- Seals the end cover of a servomotor at a robot's wrist; the resolver and brake lie behind it. IP67 is wanted, in dusty air with some oil.
- Motor end: a flat face 130 mm square, its corners cut off 64.5 mm from the middle and rounded by 14 mm.
- Cover: same outline, with a rim 5 mm wide. At each corner a pillar 14 mm wide runs inward to 47 mm from the middle.
- Four M5 screws pass the pillars on a circle of 108 mm, at 45° to the sides.
- The closed joint is 0.8 mm thick.
- The cover comes off for service.
- 600 a year.

The joint is flat and narrow, so a flat ring cut from sheet does the work; a moulded seal would need a groove that the 5 mm rim has no room for. NBR stands the oil, and a steel-rule die is cheap at 600 a year.

- **Thickness:** 1 mm, squeezed to 0.8, a fifth.
- **Outside:** the cover's own outline. Squeezed, the 5 mm strip widens to about 6.25 mm, so its edge swells out of the joint by some 0.6 mm; a larger outline would catch more dirt.
- **Window:** 120 mm across the flats, which leaves 5 mm of rubber under the rim. Its corners are cut off at 47 mm from the middle, where the pillars end.
- **Screw holes:** 5.5 mm, each wholly surrounded by rubber, with more than 4 mm toward the window. Water that creeps along a screw stays outside the seal.

The part in build123d (millimetres):

```python
"""Wrist motor gasket."""

import math
from collections import namedtuple
from build123d import *

Motor = namedtuple("Motor", "size length circle screw spigot shaft shaft_length key cover")
PITCH = {3: 0.5, 4: 0.7, 5: 0.8, 6: 1, 8: 1.25, 10: 1.5, 12: 1.75, 16: 2, 20: 2.5, 24: 3, 36: 2}
TAP_RUNOUT = 4  # pitches of drilled hole under a blind thread
COUNTERSINK = 18.4


def polar(radius, angle):
    return radius * math.cos(math.radians(angle)), radius * math.sin(math.radians(angle))


def ring(diameter, count, start=0, about=(0, 0)):
    """Places on a bolt circle."""
    return [(about[0] + x, about[1] + y) for x, y in (polar(diameter / 2, start + 360 * k / count) for k in range(count))]


def both(half):
    """Places or corners with their images across the X axis."""
    return [*half, *((x, -y, *rest) for x, y, *rest in reversed(half) if y)]


WRIST_MOTOR = Motor(size=130, length=140, circle=145, screw=8, spigot=110, shaft=22, shaft_length=55, key=6, cover=30)
MOTOR_COVER_WALL = 5
MOTOR_GASKET = 1


def outline(corners):
    """A face through corners (x, y) or (x, y, radius)."""
    with BuildSketch(mode=Mode.PRIVATE) as sketch:
        points = [c[:2] for c in corners]
        turn = sum(a[0] * b[1] - a[1] * b[0] for a, b in zip(points, points[1:] + points[:1]))
        Polygon(*(points if turn > 0 else points[::-1]), align=None)
        for x, y, radius in (c for c in corners if len(c) > 2 and c[2]):
            fillet(sketch.vertices().sort_by_distance((x, y, 0))[0], radius)
    return sketch.face()


def drill(rows):
    """Cuts rows of holes, each row (plane, spots, d, depth, kind). A blind thread stands on its tapping hole."""
    for plane, spots, d, depth, kind in rows:
        core = (d - PITCH[d]) / 2 if kind == "tap" else d / 2
        floor = depth + TAP_RUNOUT * PITCH[d] if kind == "tap" else depth
        point = core / math.tan(math.radians(59)) if kind in ("tap", "blind", "ream blind") and d < 26 else 0
        mouth = [(COUNTERSINK / 2, 0), (d / 2, (d - COUNTERSINK) / 2)] if kind == "countersunk" else [(d / 2, 0)]
        corners = [(0, 0), *mouth, (d / 2, -depth), *([(core, -depth), (core, -floor)] if kind == "tap" else []), (0, -floor - point)]
        tool = Solid.revolve(Plane.XZ * outline(corners), 360, Axis.Z)
        with Locations(*(plane * Pos(x, y) for x, y in spots)):
            add(tool, mode=Mode.SUBTRACT)


def eight(half, diagonal, radius):
    """The corners of a square whose own are cut off at diagonal from its middle."""
    cut = diagonal * math.sqrt(2) - half
    return both([(half, cut, radius), (cut, half, radius), (-cut, half, radius), (-half, cut, radius)])


def motor_corners(motor, less=0):
    return eight(motor.size / 2 - less, (motor.circle - 1.5 * motor.screw) / 2 - 2 - less, 14 - less)


def gasket_window(motor):
    return eight(motor.size / 2 - MOTOR_COVER_WALL, motor.size / 2 - 18, 3)


def octagon(motor, less=0):
    return outline(motor_corners(motor, less))


def cover_screws(motor):
    return ring(motor.size - 22, 4, 45)


def plate(face, thick, cut=(), rows=(), z=0):
    """A flat piece; cut lists the (diameter, places) of holes that are cut with its outline."""
    with BuildPart() as piece:
        with BuildSketch(Plane.XY.offset(z)):
            add(face)
            for d, spots in cut:
                with Locations(*spots):
                    Circle(d / 2, mode=Mode.SUBTRACT)
        extrude(amount=thick)
        drill(rows)
    return piece.part


motor = WRIST_MOTOR

result = plate(octagon(motor) - outline(gasket_window(motor)), MOTOR_GASKET, [(5.5, cover_screws(motor))])
```
